- Holds a steel guide plate off a robot's lower arm, and steers the cable harness that moves between plate and arm.
- Datum: the guard's outer surface on the arm. The harness is 49 mm thick and its axis runs 39 mm above it.
- The plate is 3 mm thick, and its outer face may stand up to 80 mm above the guard.
- Each post is held by one M8 screw, through the plate and into the arm. The two screws are 62 mm apart.
- The harness sleeve rubs sideways on the posts at every shoulder movement, in dust and without grease.
- Needed: 1,200 a year, two on each robot.

The sleeve must slide on the post for years without being cut, so I want a smooth, slippery round with no coating to wear off. Acetal does this dry.

It is turned from rod, 38 mm across. The size gives the harness a gentle surface to lean on and leaves 24 mm between the two posts. At 72 mm long it stands 8.5 mm above the top of the harness, and with the plate it reaches 75 mm, inside the limit.

The 8.5 mm bore passes the M8 screw. Inside their chamfers the end faces have an area of about 1,000 mm², so a 5 kN screw load presses with about 5 MPa, low enough to limit creep. All edges have 0.5 mm chamfers.

The part in build123d (millimetres):

```python
"""Guide post."""

from typing import NamedTuple
from build123d import *

LEAD_IN = 0.5


def polygon(corners):
    return Face(Wire.make_polygon(corners))


def stepped(steps, start, way):
    """The corners (radius, z) along steps (diameter, end), with a lead-in on every outer corner; way is 1 outside, -1 in a bore."""
    corners = []
    for k, (d, end) in enumerate(steps):
        c = min(LEAD_IN, (end - start) / 4) if d else 0
        first, last = (max(0, min(c, way * (d - steps[j][0]) / 2)) if 0 <= j < len(steps) else c for j in (k - 1, k + 1))
        corners += [(d / 2 - way * first, start), (d / 2, start + c)] if first else [(d / 2, start)]
        corners += [(d / 2, end - c), (d / 2 - way * last, end)] if last else [(d / 2, end)]
        start = end
    return list(dict.fromkeys((round(r, 6), z) for r, z in corners))


class Turned(NamedTuple):
    """A round piece along z: where it starts, then its steps outside and inside as (diameter, end)."""
    start: float
    outside: list
    inside: list = None

    def section(self):
        inside = self.inside or [(0, self.outside[-1][1])]
        return Plane.XZ * polygon(stepped(self.outside, self.start, 1) + stepped(inside, self.start, -1)[::-1])

    def spans(self, d):
        """From where to where the steps of this diameter run."""
        return [(start, end) for steps in (self.outside, self.inside or []) for (_, start), (size, end) in zip([(0, self.start), *steps], steps) if size == d]


def drill(*groups):
    for holes in groups:
        add(holes.solids(), mode=Mode.SUBTRACT)


def cut(*solids):
    for solid in solids:
        add(solid, mode=Mode.SUBTRACT)


def turned(blank, *holes, teeth=None):
    with BuildPart() as part:
        revolve(blank.section(), Axis.Z)
        if teeth:
            cut(teeth.gaps())
        drill(*holes)
    return part.part


POST_HEIGHT = 72
GUIDE_POST = Turned(0, [(38, POST_HEIGHT)], [(8.5, POST_HEIGHT)])

result = turned(GUIDE_POST)
```
